Eight pattern holders on a wheel in a stage light must all spin together, driven by one small motor. The part runs freely on the wheel's 5 mm shaft. Heights are from the wheel's front face, toward the lamp.

- Each holder has 44 teeth of module 0.5, at heights 6.4 to 10, and its axis is 32.5 mm from the shaft. Above its teeth it widens to a rim 24.2 mm across, up to 14.5, and it has 0.1 mm of play toward the wheel. The holders are PPS. Each turns in a carrier 24.4 mm across, whose top is at 6.3; to change a pattern, both are lifted 0.8 mm and pulled outward.
- Drive: HTD 3M belt, 180 mm long and 6 mm wide, midline at 18.9, from a 12-tooth pulley 57.8 mm away. That motor gives 0.05 Nm.
- The bearing is a bronze bush, 8 mm outside and 16 mm long, between washers 10 mm across whose inner faces are at 7.55 and 23.7.
- It runs dry in air up to 75 °C.
- Needed: 2,000 a year.

The centre distance fixes the gear: 2 x 32.5 / 0.5 - 44 = 86 teeth. The belt's length and centres call for a 30-tooth pulley. Moulding both in one piece saves a joint and keeps them in line. PA6-GF30 is strong enough, and as a different plastic from the holders it is less apt to seize on them.

The gear is 2.5 mm wide and lies within the holders' 3.6 mm. As drawn, at 7.3 to 9.8, it is only 0.2 mm from the holders' rims, and the play of gear and holders (0.08 and 0.1 mm) takes nearly all of that. So the teeth must end at 9.5, which makes them 2.2 mm wide and keeps 0.3 mm free at worst. The whole gear cannot move toward the wheel instead, because a carrier's top comes up to 7.1 under its teeth when it is lifted. The bush is pressed in until its end lies 0.3 mm inside the gear's end face, which gives the drawn height. A neck joins it to the pulley, 8 mm wide for the 6 mm belt. Recesses from both ends leave a 2 mm web and even walls, and the one at the gear end also takes the washer. The bore is reamed to 7.95 mm after moulding, so that the bush presses in and runs true.

The motor gives 50 x 30 / 12 = 125 N mm here, or 6 N at the teeth. On a single tooth that is about 11 MPa as drawn, and 12 MPa at 2.2 mm wide.

CAD program (CadQuery, mm):

```python
"""Sun gear. z = 0 is the gear's end face, drawn at height 7.3 from the wheel's front face; z runs toward the lamp."""

from math import acos, cos, degrees, pi, radians, sin, tan
import cadquery as cq


def polar(r, angle):
    return r * cos(radians(angle)), r * sin(radians(angle))


SHEET = 1.5
DRAFT = 1.5
SLOPE = tan(radians(DRAFT))
BELT_PITCH = 3
BELT_LINE = 0.38
SUN_PULLEY_TEETH = 30
RIM = 8
SUN_BELT_Z = 7.8
GOBO_Z = 26.7
CARRIER_H = 4.8
MODULE = 0.5
BACKLASH = 0.1
SUN_TEETH = 86
GEAR_Z = SHEET + CARRIER_H + 0.1
SUN_Z = GEAR_Z + 0.9
SUN_FACE = 2.5
SUN_WEB = (2, 4)
SUN_BORE = 7.95


def spun(*points):
    """A solid of revolution about z through (r, z) points."""
    return cq.Workplane("XZ").polyline(points).close().revolve(360, (0, 0, 0), (0, 1, 0))


def pocket(r, floor, mouth):
    """A round recess with draft and a rounded floor."""
    recess = spun((0, floor), (r, floor), (r + SLOPE * abs(mouth - floor), mouth), (0, mouth))
    return recess.edges(cq.selectors.RadiusNthSelector(0)).fillet(0.8)


def belt_r(teeth):
    return teeth * BELT_PITCH / (2 * pi) - BELT_LINE


def belt_teeth(teeth, z, height):
    plane = cq.Workplane("XY", origin=(0, 0, z))
    grooves = plane.polarArray(belt_r(teeth), 0, 360, teeth).slot2D(2.5, 1.9).extrude(height)
    return plane.circle(belt_r(teeth)).extrude(height).cut(grooves)


def gear_teeth(teeth, height):
    """Involute teeth of 20 degrees, the first on the x axis."""
    r = MODULE * teeth / 2

    def flank(middle, side):
        for radius in (r - 1.25 * MODULE, r, r + MODULE)[::-side]:
            a = acos(r * cos(radians(20)) / radius)
            half = (pi * MODULE - BACKLASH) / (4 * r) + tan(radians(20)) - radians(20) - tan(a) + a
            yield polar(radius, middle + side * degrees(half))

    flanks = [list(flank(k * 360 / teeth, side)) for k in range(teeth) for side in (-1, 1)]
    outline = cq.Workplane("XY").moveTo(*flanks[-1][-1])
    for start, middle, end in flanks:
        outline = outline.lineTo(*start).threePointArc(middle, end)
    return outline.close().extrude(height)


face, (recess, web), neck = SUN_FACE, SUN_WEB, belt_r(SUN_PULLEY_TEETH)
low = GOBO_Z - SUN_BELT_Z - RIM / 2 - SUN_Z
top = low + RIM
sun = (
    gear_teeth(SUN_TEETH, face)
    .union(spun((0, face), (19.8, face), (19.7, web), (neck + 0.3, web), (neck + 0.1, low), (0, low)))
    .union(belt_teeth(SUN_PULLEY_TEETH, low, RIM))
    .cut(pocket(18.5, recess, 0))
    .cut(pocket(neck - 3.1, web, top))
    .union(spun((0, web), (6.3, web), (6.1, top), (0, top)))
    .cut(cq.Workplane("XY").circle(SUN_BORE / 2).extrude(top, both=True))
)

result = sun
```
